Two 608 bearings sit in a skateboard wheel, held 10 mm apart by a shoulder under their outer rings. When the axle's nut is tightened, the inner rings must not be pushed toward each other, or the balls bind. I want a loose part between them that carries the clamping force.

The axle is 7.94 mm thick. The inner rings are 12.5 mm across, the outer rings start at 13 mm, and your part may touch only the inner ones. It turns with nothing and stays dry behind the seals. It gets dropped in by hand before the second bearing is pressed. We use 800 a year.

Length is what counts here: 10 mm, the same as the shoulder, so that the inner rings stand as far apart as the outer ones. The part is therefore turned and parted from bar, then faced to length, and tumbled to take off burrs that would hold the rings apart.

It is a plain ring of 6061-T6 aluminium. The bore is 8.2 mm, which drops over the axle with 0.13 mm to spare on each side. The outside is 11.5 mm, 0.5 mm inside the inner ring's edge all round, so it can't reach the outer ring even when it sits off centre. That leaves about 51 mm² of face to carry the clamp.

The model, in OpenSCAD:

```openscad
// Spacer.

$fn = 96;

spacer_d = 11.5;
spacer_bore = 8.2;
spacer_l = 10;  // as long as the shoulder between the bearings

eps = 0.01;

difference() {
    cylinder(d = spacer_d, h = spacer_l);
    translate([0, 0, -eps])
        cylinder(d = spacer_bore, h = spacer_l + 2 * eps);
}
```
